Five keys on a UPS's control panel, pressed by fingertip, should click after 1 mm. Datum: the circuit board's front face at its centre.

The panel's inner face is 5 mm above the board and its outer face 7. Openings of 22.6 x 5.2 mm lie at (0, 27.2), (±16, -19.5) and (±16, -27.2). Under each, the board has a contact that a carbon pill, 3 mm across and 0.2 thick, must bridge.

A screen of 57 x 32 mm stands on the board, centred 2 mm up. Lamps at its left shine sideways out of the panel's left wall. Three bosses, up to 4.8 mm across, come down at (±24, 26) and (0, -24). The panel's hollow is 65 x 63 mm. Nothing else holds the keys. Indoors, 2,000 a year.

One silicone moulding can be keys, springs and seat together, so I press all five in a single mat, 64.4 x 62.6 mm and 1 mm thick, which lies on the board.

Each key stands on a conical web, 0.4 mm wide and 1.3 high. Pressed, the cone buckles and gives the click, then pushes the key back. For that the air must get out: a mat that sealed on the board would shut in about 250 mm³ under each key, and a press of 1 mm must displace some 100 of it, which would stiffen the key and could then hold it down by suction. So three grooves, 2 mm wide and 0.3 deep, run along the mat's underside from the screen's window through the keys' hollows to the mat's outer edge. The mat has only 0.2 mm to the screen and to the panel's wall there, but if it slips against one, the groove's other end stays open. The pill sits under the key 1 mm above the board, which sets the travel. Keys rise 1.5 mm out of the panel, so a pressed one is still 0.5 mm proud. They taper by a degree to leave the mould and run free in the openings.

The mat must not lift with the keys. Five small posts reach 0.3 mm higher than the panel's inner face, so closing the panel presses them down.

A window clears the screen and stays open at the left for the lamps. Three 5 mm holes pass the bosses.

The model, in FreeCAD:

```python
"""Keypad. z = 0 is the panel's outer face, 7 mm in front of the board's front face."""

import math

import FreeCAD as App
import Part
from FreeCAD import Vector

DISPLAY_WALL = 2
LCD_W, LCD_H, LCD_Y, LCD_T = 54.5, 27, 2, 5
KEY_W, KEY_H = 22, 4.6
KEY_TRAVEL, PILL_D, PILL_T = 1, 3, 0.2
MAT_Z, MAT_T, WEB_RUN, WEB_RISE, WEB_W = -DISPLAY_WALL - LCD_T, 1, 0.9, 1.3, 0.4  # each key snaps on a conical web
KEYS = [(0, 27.2), *[(x, y) for y in (-19.5, -27.2) for x in (-16, 16)]]
MAT_POSTS = [(-17, 27.2), (17, 27.2), (-30, -23.4), (30, -23.4), (0, -18.5)]  # the panel presses the mat on the board by them
DISPLAY_BOSSES = [(-24, 26), (24, 26), (0, -24)]
VENTS, VENT_W, VENT_L, VENT_D = [(0, 27.2), (-16, -23.35), (16, -23.35)], 2, 19, 0.3  # grooves from the window through the keys' hollows to the outer edge


def outline(x, y, z, w, h, r):
    """Rounded rectangle centred on x, y."""
    a, b = w / 2 - r, h / 2 - r
    corners = [(a, b, 0), (-a, b, 90), (-a, -b, 180), (a, -b, 270)]
    arcs = [
        Part.makeCircle(r, Vector(x + dx, y + dy, z), Vector(0, 0, 1), start, start + 90)
        for dx, dy, start in corners
    ]
    edges = []
    for arc, following in zip(arcs, arcs[1:] + arcs[:1]):
        edges += [arc, Part.makeLine(arc.Vertexes[-1].Point, following.Vertexes[0].Point)]
    return Part.Wire(edges)


def pads(points, w, h, start, end, r, taper=0):
    inset = (end - start) * math.tan(math.radians(taper))
    solids = []
    for x, y in points:
        bottom = outline(x, y, start, w, h, r)
        if taper:
            top = outline(x, y, end, w - 2 * inset, h - 2 * inset, r - inset)
            solids.append(Part.makeLoft([bottom, top], True, True))
        else:
            solids.append(Part.Face(bottom).extrude(Vector(0, 0, end - start)))
    return Part.makeCompound(solids)


def web(inset):
    """The cone under each key, from the top of the mat."""
    run = WEB_RUN - inset
    return pads(
        KEYS, KEY_W + 2 * run, KEY_H + 2 * run, face, face + WEB_RISE, 1 + run,
        taper=math.degrees(math.atan2(WEB_RUN, WEB_RISE)),
    )


def key_hollows():
    run = WEB_RUN - WEB_W
    return pads(KEYS, KEY_W + 2 * run, KEY_H + 2 * run, MAT_Z, face, 1 + run).fuse(web(WEB_W))


def mat_box(x, y, w, h, t):
    """Box centred on x, y, from the back of the mat."""
    return Part.makeBox(w, h, t, Vector(x - w / 2, y - h / 2, MAT_Z))


face = MAT_Z + MAT_T
post_h = 0.3 - DISPLAY_WALL - face
pill_z = MAT_Z + KEY_TRAVEL + PILL_T

mat_posts = [Part.makeCone(1.6, 1.4, post_h, Vector(x, y, face)) for x, y in MAT_POSTS]
pills = [Part.makeCylinder(PILL_D / 2, face + WEB_RISE - pill_z, Vector(x, y, pill_z)) for x, y in KEYS]
window = mat_box(-2, LCD_Y, LCD_W + 6.9, LCD_H + 5.4, MAT_T)
boss_holes = [Part.makeCylinder(5 / 2, MAT_T, Vector(x, y, MAT_Z)) for x, y in DISPLAY_BOSSES]
vents = [mat_box(x, y, VENT_W, VENT_L, VENT_D) for x, y in VENTS]

pad = pads([(0, 0)], 64.4, 62.6, MAT_Z, face, 1.5)
pad = pad.fuse(web(0))
pad = pad.fuse(pads(KEYS, KEY_W, KEY_H, face + WEB_RISE, 1.5, 1, taper=1))
pad = pad.fuse(Part.makeCompound(mat_posts))
pad = pad.cut(key_hollows())
pad = pad.fuse(Part.makeCompound(pills))
pad = pad.cut(window)  # open at the left, for the lamps
pad = pad.cut(Part.makeCompound(boss_holes))
pad = pad.cut(Part.makeCompound(vents))  # let the air out from under the keys

result = pad.removeSplitter()
Part.show(result)
```
